Under a drone's belly, a left and a right landing strut must be joined across, so that their bending doesn't reach the plastic skin. Design that cross member; 600 a year.

Datum: belly surface, midway between the struts; x sideways, z up.
- Four M4 screws come down through the belly at x = ±76 and ±110. They reach 6.6 mm below it at the inner pair and 7.6 mm at the outer.
- Each strut is a 12 mm tube. Its upper end is at x = ±97.7, z = -13.0, and it falls outward at 27°. A 3.2 mm cross hole lies 12 mm from that end.
- The feet stand at x = ±306.

A hard landing pushes each foot up with about 320 N. A payload plate swings below, so stay above z = -40. Struts are replaced in the field after a crash. Wet grass and mud are normal.

The landing load bends the beam with 320 N x 230 mm = 74 N·m between the inner screws. A bar 15 mm wide and 16 mm deep keeps about 432 mm³ beside its windows: 170 MPa, against a yield of some 275 MPa for 6061-T6.

All the shape lies in one side view, so outline and windows are milled from flat bar. Four windows of 32 x 11 mm take out metal near the neutral axis and leave flanges 2.5 mm thick.

Each end turns down to follow its strut and is bored 12.1 mm, 28 mm deep. The tube slides in and one M3 cross screw holds it, so a bent strut comes off quickly with its skid. The bore has about 3 mm of metal above and below, where bending presses, and 1.4 mm at the sides.

The M4 threads are 9 mm deep. The outer pair can't go much deeper, as the strut's bore passes below.

The part in CadQuery (millimetres):

```python
"""Leg beam. It carries the struts' bending from side to side, so that the belly only rests on it."""

import math
import cadquery as cq

ARM_Z = 333  # height of the drone's arms above the ground; BELLY_Z is measured from there
M3_CLEAR = 3.4
BELLY_Z = -36
SKID_X = 306
SKID_Z = 9
STRUT_D = 12
STRUT_BOW, STRUT_SLOPES, STRUT_HEAD, STRUT_FOOT = 320, (27, 78), 36, 41  # slopes at the hull and at the skid
TUBE_PLAY = 0.1
LEG_W, LEG_H, LEG_SCREWS, LEG_THREAD, LEG_GRIP, LEG_PIN = 15, 16, (76, 110), 9, 28, 12  # a beam under the belly with a socket at each end
BEAM_WINDOW, BEAM_PITCH, BEAM_WINDOWS = (32, 11), 36, 4


def polar(radius, angle, z=0, across=0):
    c, s = math.cos(math.radians(angle)), math.sin(math.radians(angle))
    return (radius * c - across * s, radius * s + across * c, z)


FOOT_WAY, HEAD_WAY = (cq.Vector(polar(1, 180 - slope)[0], 0, polar(1, slope)[1]) for slope in STRUT_SLOPES[::-1])
BOW_LOW = FOOT_WAY * STRUT_FOOT
BOW_CENTRE = BOW_LOW + cq.Vector(-FOOT_WAY.z, 0, FOOT_WAY.x) * STRUT_BOW
BOW_HIGH = BOW_CENTRE + cq.Vector(HEAD_WAY.z, 0, -HEAD_WAY.x) * STRUT_BOW
STRUT_TOP = BOW_HIGH + HEAD_WAY * STRUT_HEAD
LEG_END = STRUT_TOP + cq.Vector(SKID_X, 0, SKID_Z - ARM_Z - BELLY_Z)  # the same point, from the middle of the belly


def turned(outline):
    """A solid about z from (diameter, z) corners."""
    return cq.Workplane("XZ").polyline([(d / 2, z) for d, z in outline]).close().revolve(360, (0, 0, 0), (0, 1, 0))


def drill_hole(d, depth):
    """A blind hole down from z = 0, with the drill's point."""
    return turned([(0, 0), (d, 0), (d, -depth), (0, -depth - 0.3 * d)])


LEG_MOUTH, LEG_PIN_AT = LEG_END - HEAD_WAY * LEG_GRIP, LEG_END - HEAD_WAY * LEG_PIN
drilled = True

across = cq.Vector(HEAD_WAY.z, 0, -HEAD_WAY.x) * (STRUT_D / 2 + 3)
bore, core = drill_hole(STRUT_D + TUBE_PLAY, LEG_GRIP), drill_hole(3.3, LEG_THREAD + 1.3)
chin, brow = LEG_MOUTH - across, LEG_MOUTH + across
throat = chin + HEAD_WAY * ((-LEG_H - chin.z) / HEAD_WAY.z)
end = [(throat.x, -LEG_H), (chin.x, chin.z), (brow.x, brow.z), (LEG_SCREWS[1] + 10, 0)]

beam = (
    cq.Workplane("XZ", origin=(0, LEG_W / 2, 0))
    .polyline(end + [(-x, z) for x, z in end[::-1]])
    .close()
    .extrude(LEG_W)
    .faces("-Z")
    .edges("|Y")  # the two throats
    .fillet(12)
)
windows = (
    cq.Workplane("XZ")
    .center(0, -LEG_H / 2)
    .rarray(BEAM_PITCH, 1, BEAM_WINDOWS, 1)
    .slot2D(*BEAM_WINDOW)
    .extrude(LEG_W, both=True)
)
beam = beam.cut(windows)

if drilled:
    socket = bore.val().moved(cq.Plane(LEG_MOUTH, cq.Vector(0, 1, 0), -HEAD_WAY).location)
    beam = beam.cut(socket).cut(socket.mirror("YZ"))

    screws = cq.Workplane("XY").pushPoints([(side * x, 0) for side in (1, -1) for x in LEG_SCREWS])
    beam = beam.cut(screws.circle(2).extrude(-LEG_THREAD))  # M4
    beam = beam.cut(screws.eachpoint(lambda loc: core.val().moved(loc)))

    pins = (
        cq.Workplane("XZ")
        .pushPoints([(LEG_PIN_AT.x, LEG_PIN_AT.z), (-LEG_PIN_AT.x, LEG_PIN_AT.z)])
        .circle(M3_CLEAR / 2)
        .extrude(LEG_W, both=True)
    )
    beam = beam.cut(pins)

result = beam
```
